Behind a guide robot's two uprights we need something to hold the back panels and two switches. It sits high up, so keep it light.

Datum: the column's axis, y rearward, z from the floor. The uprights' rear faces lie at y 20; they are 20 wide at x ±60, with M5 slot nuts, and a 4 mm pin stands out of each at z 270 to set the height. The panels bear at y 76 and take M4 screws from behind at x ±32, z 285, 489, 535 and 627, and at x 0, z 332 and 448. Snap-in switches seat at y 76: 22 × 30 at z 412 and 42 × 33 at z 364. A stop button's 16 mm body and its plug reach in to y 50 at z 585. The panels' ribs leave a 91 mm radius free.

Staff may push the stop button with 40 N. Indoors, 3,000 a year.

The panels bear 56 mm behind the uprights, so the natural shape is a hat: two feet on the uprights, two sides and a flat back at y 76. It is laser-cut from 1.9 mm 5052-H32 and bent four times, which this alloy takes at a 2 mm inside radius. It needs no coating indoors.

The hat is 96 mm wide, so its corners stay inside the 91 mm radius, and it runs from z 250 to 640 to reach every screw. The sides carry a push on the stop button straight to the feet.

Each foot has two 5.5 mm holes, at z 300 and 580, and a slot for its pin. The slot is 4.15 mm high but longer sideways: it fixes the height and forgives the uprights' spacing. The panels' screws get clinch nuts, since nobody can hold a nut inside a closed column. A 40 mm hole clears the stop button and its plug, and two 42 × 52 mm windows lighten the back.

The part in FreeCAD (millimetres):

```python
"""Back bracket."""

import math

import FreeCAD as App
import Part
from FreeCAD import Vector

SIDES = (-1, 1)
UP = Vector(0, 0, 1)
CLEAR = {3: 3.4, 4: 4.5, 5: 5.5, 6: 6.6}  # ISO 273, medium
CLINCH = {4: (5.4, 7.9, 2), 5: (6.4, 8.7, 2), 6: (8.75, 11.05, 4.08)}  # hole, body, height


def grid(x, y, about=(0, 0)):
    return [(about[0] + i * x, about[1] + k * y) for i in SIDES for k in SIDES]


STOP_Z = 585
HATCH_Z = 390
SWITCH, SWITCH_Z, RELEASE, RELEASE_Z = (22, 30), 412, (42, 33), 364
UPRIGHT_X = 60
UPRIGHT_D = 40
HAT_T, HAT_R, HAT_Y, HAT_X, HAT_FOOT, HAT_Z = 1.9, 2, 76, 48, 69.5, (250, 640)
HAT_SCREWS = grid(UPRIGHT_X, 140, (0, 440))
REAR_SCREWS, BACK_SCREWS = grid(32, 102, (0, 387)), grid(32, 46, (0, 581))
HATCH_SCREWS = [(0, HATCH_Z + s * 58) for s in SIDES]
PIN_D = 4
PIN_PLAY = 0.15
HAT_PIN_Z = 270


def rounded_face(points, radii):
    """A flat polygon with a radius at each corner, 0 for a sharp one."""
    ends, arcs = [], []
    for i, (p, r) in enumerate(zip(points, radii)):
        if r == 0:
            ends.append((p, p))
            arcs.append(None)
            continue
        u = (points[i - 1] - p).normalize()
        v = (points[(i + 1) % len(points)] - p).normalize()
        half = u.getAngle(v) / 2
        start, end = p + u * (r / math.tan(half)), p + v * (r / math.tan(half))
        middle = p + (u + v).normalize() * (r / math.sin(half) - r)
        ends.append((start, end))
        arcs.append(Part.Arc(start, middle, end).toShape())
    edges = []
    for i, arc in enumerate(arcs):
        edges.append(Part.LineSegment(ends[i - 1][1], ends[i][0]).toShape())
        if arc:
            edges.append(arc)
    return Part.Face(Part.Wire(edges))


def bent_strip(line, thick, radius):
    """The section of a bent sheet. One face follows the square corners of line; the metal lies to its left."""
    line = [Vector(x, y, 0) for x, y in line]
    ways = [(b - a).normalize() for a, b in zip(line, line[1:])]
    left = [Vector(-w.y, w.x, 0) * thick for w in ways]
    other = [line[0] + left[0], *(p + a + b for p, a, b in zip(line[1:], left, left[1:])), line[-1] + left[-1]]
    line_radii, other_radii = [0], [0]
    for a, b in zip(ways, ways[1:]):
        turns_left = a.cross(b).z > 0
        line_radii.append(radius + thick if turns_left else radius)
        other_radii.append(radius if turns_left else radius + thick)
    line_radii.append(0)
    other_radii.append(0)
    return rounded_face(line + other[::-1], line_radii + other_radii[::-1])


def slot(x, z, length, width, y, depth):
    """A slot along x, cut along y; length is between the centres of its ends."""
    h, r = length / 2, width / 2
    a, b = Vector(x - h, y, z - r), Vector(x + h, y, z - r)
    c, d = Vector(x + h, y, z + r), Vector(x - h, y, z + r)
    outline = Part.Wire([
        Part.LineSegment(a, b).toShape(),
        Part.Arc(b, Vector(x + h + r, y, z), c).toShape(),
        Part.LineSegment(c, d).toShape(),
        Part.Arc(d, Vector(x - h - r, y, z), a).toShape(),
    ])
    return Part.Face(outline).extrude(Vector(0, depth, 0))


def column_hat(side, foot):
    """A hat section on the uprights' front (-1) or rear (1) faces."""
    near, far, x = side * UPRIGHT_D / 2, side * (HAT_Y - HAT_T), HAT_X - HAT_T
    line = [(-foot, near), (-x, near), (-x, far), (x, far), (x, near), (foot, near)]
    section = bent_strip(line[::side], HAT_T, HAT_R).translated(UP * HAT_Z[0])
    hat = section.extrude(UP * (HAT_Z[1] - HAT_Z[0]))
    start, depth = -HAT_Y - 1, 2 * (HAT_Y + 1)
    holes = [Part.makeCylinder(CLEAR[5] / 2, depth, Vector(sx, start, sz), Vector(0, 1, 0)) for sx, sz in HAT_SCREWS]
    for s in SIDES:  # the uprights' pins set its height
        holes.append(slot(s * UPRIGHT_X, HAT_PIN_Z, 1.5, PIN_D + PIN_PLAY, start, depth))
    return hat.cut(holes)


depth = HAT_Y + 1
cuts = []
for d, spots in ((CLINCH[4][0], REAR_SCREWS + BACK_SCREWS + HATCH_SCREWS), (40, [(0, STOP_Z)])):
    for x, z in spots:
        cuts.append(Part.makeCylinder(d / 2, depth, Vector(x, 0, z), Vector(0, 1, 0)))
for (wide, high), z in ((SWITCH, SWITCH_Z), (RELEASE, RELEASE_Z)):
    w, h = wide + 0.2, high + 0.2
    cuts.append(Part.makeBox(w, depth, h, Vector(-w / 2, 0, z - h / 2)))
for z in (288, 510):
    corners = [Vector(-21, 0, z - 26), Vector(21, 0, z - 26), Vector(21, 0, z + 26), Vector(-21, 0, z + 26)]
    cuts.append(rounded_face(corners, [8] * 4).extrude(Vector(0, depth, 0)))

bracket = column_hat(1, HAT_FOOT).cut(cuts)

result = bracket
Part.show(result)
```
